This shaft strokes a gear shaper's cutter spindle. It crosses an arm, with a flywheel at one end and an adjustable crank slide at the other. Positions are in mm toward the crank, from the toothed pulley's middle.

- Pulley: bore 70, 50 wide.
- Bearings: bore 80 from 256 to 290, and a pair of bore 60 from -300 to -256. Lock nuts hold them.
- Flywheel: bore tapered 1:10, 57 across at -343 and narrowing outward. It passes 675 N m.
- Slide: 60 degree flanks, 86 wide at the sole, 18 thick, outer face at 355. A wedge gib, 15 wide with a 45 degree upper face, clamps it.
- Throw: 0 to 45, set by an M14 screw. Its nut, 21 long, needs a stop at each end. A cap on six M5 screws closes in the screw's collar, at a flat 50 from the shaft's axis. A stroke scale lies on the head's outer face, on two M3 screws.
- Counterweight ring: bore 140, from 317 to 333.
- Connecting rod: 15 kN at 387.5, up to 1,000/min.
- Bearings and pulley go on from the flywheel's end.
- 20 a year.

The rod pulls 114.5 mm outside the main bearing's middle, so I keep head and shaft in one piece, with no joint at the most loaded end. At 20 a year a forging die won't pay. The shaft is turned from heat-treated 42CrMo4 bar, 792 mm long.

The diameters grow from 50 at the flywheel to 90 behind the head, so bearings and pulley slide on from one end. Bending is worst where the shaft steps down to 75, inside the main bearing. The far bearings push with 15 x 114.5/551 = 3.1 kN, 514 mm away. That makes 1,600 N m, or 39 MPa.

The head is 140 mm across, to fit the counterweight ring, and 44 thick. The slide's way takes 18 of that. One flank is 60 degrees, and the other side has the 45 degree lip for the gib. The way is nitrided and ground, since the slide is moved for each job. In a sharp corner between its floor and the 60 degree flank, the grinding wheel would leave a radius. At 0.5 mm that starts 0.5/tan 30 = 0.9 mm short of the corner, and the slide's edge would ride on it. So a relief groove 2 mm wide and 1 mm deep runs along that corner, on its bisector, and takes the last 2 mm off both faces.

A pocket 66 mm long lets the 21 mm nut travel 45, and its ends are the stops. Three M12 threads in the head's side take the gib's screws.

The part in CadQuery (millimetres):

```python
"""Crankshaft. z runs along the shaft toward the crank, from the pulley's middle; names that end in _Y give z."""

import math
import cadquery as cq

END_PLAY = 0.1
PRESS = 0.03
SEAT = 0.015
EDGE_BREAK = 0.5
RELIEF = (2.5, 0.3, 0.6, 15)
THROW_MAX = 45
HEAD_D, HEAD_Y = 140, (311, 355)
CONE_D, CONE_Y, CONE_TAPER = 57, (-393, -343), 1 / 10  # the flywheel's seat, with the taper of DIN 1448
CRANK_STEPS = [(50, -437, CONE_Y[0]), (CONE_D, *CONE_Y), (60, CONE_Y[1], -322), (60 + SEAT, -322, -256), (70 - PRESS, -256, 25),
               (75, 25, 236), (80, 236, 257), (80 + SEAT, 257, 290), (90, 290, HEAD_Y[0]), (HEAD_D, *HEAD_Y)]
DOVETAIL_W = 96
DOVETAIL_H = 18
DOVETAIL_ANGLE = 60
WAY_RELIEF = (2, 1)  # the grinding wheel's groove, on the bisector of the way's 60 degree corner: width, depth
GIB_BACK, GIB_ROOF, GIB_ROOM = 42.5, 6.5, 0.5  # its back from the axis, its 45 degree face, its room when slack
GIB_SCREW_AT, GIB_SCREW_Y = ((-14, 30), (10, 30), (34, 20)), 346  # x and length; the slide is behind all at every throw
GIB_THREAD, GIB_SPOT, GIB_NUT, GIB_SPOT_FACE = 12, (13, 1.5), (18, 6), 25
STROKE_Y = 329
STROKE_THREAD = 14
STROKE_JOURNAL = (10, -60, -46)
STROKE_NUT, STROKE_NUT_R = ((-47, -26), (-15, 15), (317, HEAD_Y[1])), 4.5
STROKE_COLLAR = (23, 6)
HEAD_FLAT, HEAD_CAP_GRIP, HEAD_CAP_HOLES = 50, 4, ((20, 322), (36, 318), (36, 330))  # the holes' y and z
SCALE_PLATE = (62, 16, 2)
SCALE_AT = 53
SCALE_SCREWS = 52
RAIL_D = 166
RAIL_SCREWS, RAIL_SCREW_Y, RAIL_SCREW_SINK = (72, 144, 162, 198, 216, 288), 326, 0.5
ARM_BELT_Y = 0
PULLEY_W = 50
PITCH = {3: 0.5, 4: 0.7, 5: 0.8}
CIRCLIP = {70: (67, 2.5, 2.65)}  # DIN 471: groove, thickness, slot
KEY = {55: (16, 10, 6, 4.3), 70: (20, 12, 7.5, 4.9)}  # DIN 6885
KEY_L = 40
FLYWHEEL_KEY_L = 45


def about(middle, width):
    return middle - width / 2, middle + width / 2


def mid(span):
    return sum(span) / 2


def size(span):
    return abs(span[1] - span[0])


DOVETAIL_LEAN = DOVETAIL_H / math.tan(math.radians(DOVETAIL_ANGLE))
SLIDE_Y = (HEAD_Y[1] - DOVETAIL_H, HEAD_Y[1])


def block(x, y, z):
    return cq.Workplane("XY").box(size(x), size(y), size(z)).translate((mid(x), mid(y), mid(z)))


def turned(points, rounded=(), radius=0):
    """A profile of (radius, z), revolved about z; some of its corners may be rounded."""
    section = cq.Sketch().polygon([*points, points[0]])
    for corner in rounded:
        section = section.reset().vertices(cq.selectors.NearestToPointSelector((*corner, 0))).fillet(radius)
    return cq.Workplane("XZ").placeSketch(section.reset()).revolve(360, (0, 0, 0), (0, 1, 0))


def shouldered(steps, edge, ground=()):
    """A turned piece with every outer corner chamfered; the steps that are ground end in a relief at their shoulder."""
    points, roots, (width, depth, radius, ramp) = [], [], RELIEF
    for k, (diameter, *span) in enumerate(steps):
        r = diameter / 2
        for z, inward in zip(span, (1, -1)):
            beside = steps[k - inward][0] if 0 <= k - inward < len(steps) else 0
            cut = EDGE_BREAK if beside else edge
            if beside < diameter - 2 * cut:
                corner = [(r - cut, z), (r, z + inward * cut)]
            elif k in ground and beside > diameter + 2 * radius:
                floor = width - depth / math.tan(math.radians(ramp))
                corner = [(r - depth, z), (r - depth, z + inward * floor), (r, z + inward * width)]
                roots.append(corner[0])
            else:
                corner = [(r, z)]
            points += corner[::inward]
    return turned([(0, steps[0][1]), *points, (0, steps[-1][2])], roots, radius)


def tapped(places, thread, length):
    """Tapped holes for screws of that length under the head."""
    depth = math.ceil(length + 1.5 * PITCH[thread])
    core = round(thread - PITCH[thread] + 0.01, 1)
    drilled = places.circle(core / 2).extrude(-math.ceil(depth + 3 * PITCH[thread]))
    return drilled.union(places.circle(thread / 2).extrude(-depth))


def keyseat(shaft, z, length=KEY_L):
    width, _, depth, _ = KEY[shaft]
    return cq.Workplane("YZ", origin=(shaft / 2 - depth, 0, z)).slot2D(length, width, 90).extrude(depth + 1)


def circlip_groove(shaft, top):
    groove, _, slot = CIRCLIP[shaft]
    return cq.Workplane("XY", origin=(0, 0, top)).circle(shaft / 2 + 1).circle(groove / 2).extrude(-slot)


def head_way():
    """The slide's dovetail, and the room for the gib under its 45 degree lip."""
    (floor, face), wall = SLIDE_Y, -GIB_BACK - GIB_ROOM
    return [(wall, floor), (DOVETAIL_W / 2, floor), (DOVETAIL_W / 2 - DOVETAIL_LEAN, face),
            (GIB_ROOF - GIB_BACK, face), (wall, face - GIB_ROOF - GIB_ROOM)]


def cone_radius(y):
    return (CONE_D - CONE_TAPER * (CONE_Y[1] - y)) / 2


def crankshaft_blank():
    blank = shouldered(CRANK_STEPS, 1.5, ground=(0, 3, 4, 5, 7, 8))
    blank = blank.cut(turned([*((cone_radius(y), y) for y in CONE_Y), (CONE_D, CONE_Y[0])]))
    return blank.cut(circlip_groove(70, ARM_BELT_Y - PULLEY_W / 2))


def stroke_nut_room():
    """The box in the crank head whose ends stop the stroke nut."""
    (back, front), width, (floor, _) = STROKE_NUT
    return (back, front + THROW_MAX), about(0, size(width) + 2), (floor - 1, SLIDE_Y[0])


def stroke_screw_bores():
    """Diameter and depth from the cap's face: the collar's recess, the thread's passage and the tail's bearing."""
    collar, length = STROKE_COLLAR
    return (collar + 1, length + END_PLAY), (STROKE_THREAD + 1, HEAD_FLAT), (STROKE_JOURNAL[0], HEAD_D)


through = about(0, HEAD_D + 2)
shaft = crankshaft_blank()
shaft = shaft.cut(keyseat(55, mid(CONE_Y), FLYWHEEL_KEY_L))
shaft = shaft.cut(keyseat(70, ARM_BELT_Y))
shaft = shaft.cut(cq.Workplane("XY", origin=(0, 0, CRANK_STEPS[0][1])).circle(8 / 2).extrude(12))

# dovetail with its relief groove, flat for the cap, pocket for the stroke nut, and the stroke screw's bores
shaft = shaft.cut(cq.Workplane("YZ", origin=(through[0], 0, 0)).polyline(head_way()).close().extrude(size(through)))
way_relief = block(through, (-2 * WAY_RELIEF[0], WAY_RELIEF[1]), about(0, WAY_RELIEF[0]))
way_relief = way_relief.rotate((0, 0, 0), (1, 0, 0), -DOVETAIL_ANGLE / 2)
shaft = shaft.cut(way_relief.translate((0, DOVETAIL_W / 2, SLIDE_Y[0])))
shaft = shaft.cut(block((HEAD_FLAT, through[1]), through, (HEAD_Y[0], SLIDE_Y[0])))
shaft = shaft.cut(block(*stroke_nut_room()).edges("|Z").fillet(STROKE_NUT_R))
for diameter, depth in stroke_screw_bores():
    shaft = shaft.cut(cq.Workplane("YZ", origin=(HEAD_FLAT, 0, STROKE_Y)).circle(diameter / 2).extrude(-depth))
shaft = shaft.cut(block((0, HEAD_FLAT), about(0, STROKE_THREAD + 1), (STROKE_Y, SLIDE_Y[0])))

for x, length in GIB_SCREW_AT:
    gib_nut = cq.Workplane("XZ", origin=(x, GIB_SPOT[1] - GIB_BACK - length + GIB_NUT[1], GIB_SCREW_Y))
    shaft = shaft.cut(gib_nut.circle(GIB_THREAD / 2).extrude(-HEAD_D / 4))
    shaft = shaft.cut(gib_nut.circle(GIB_SPOT_FACE / 2).extrude(HEAD_D / 4))

rail_hole = tapped(cq.Workplane("YZ", origin=(RAIL_D / 2 - RAIL_SCREW_SINK, 0, RAIL_SCREW_Y)), 4, 20)
for angle in RAIL_SCREWS:
    shaft = shaft.cut(rail_hole.rotate((0, 0, 0), (0, 0, 1), angle))

head_cap_screws = cq.Workplane("YZ", origin=(HEAD_FLAT + HEAD_CAP_GRIP, 0, 0)).pushPoints(
    [(a * aside, y) for a in (-1, 1) for aside, y in HEAD_CAP_HOLES])
shaft = shaft.cut(tapped(head_cap_screws, 5, 12))

scale_plate_screws = cq.Workplane("XY", origin=(0, SCALE_AT, HEAD_Y[1] + SCALE_PLATE[2])).pushPoints(
    [(a * SCALE_SCREWS / 2, 0) for a in (-1, 1)])
shaft = shaft.cut(tapped(scale_plate_screws, 3, 8))

result = shaft
```
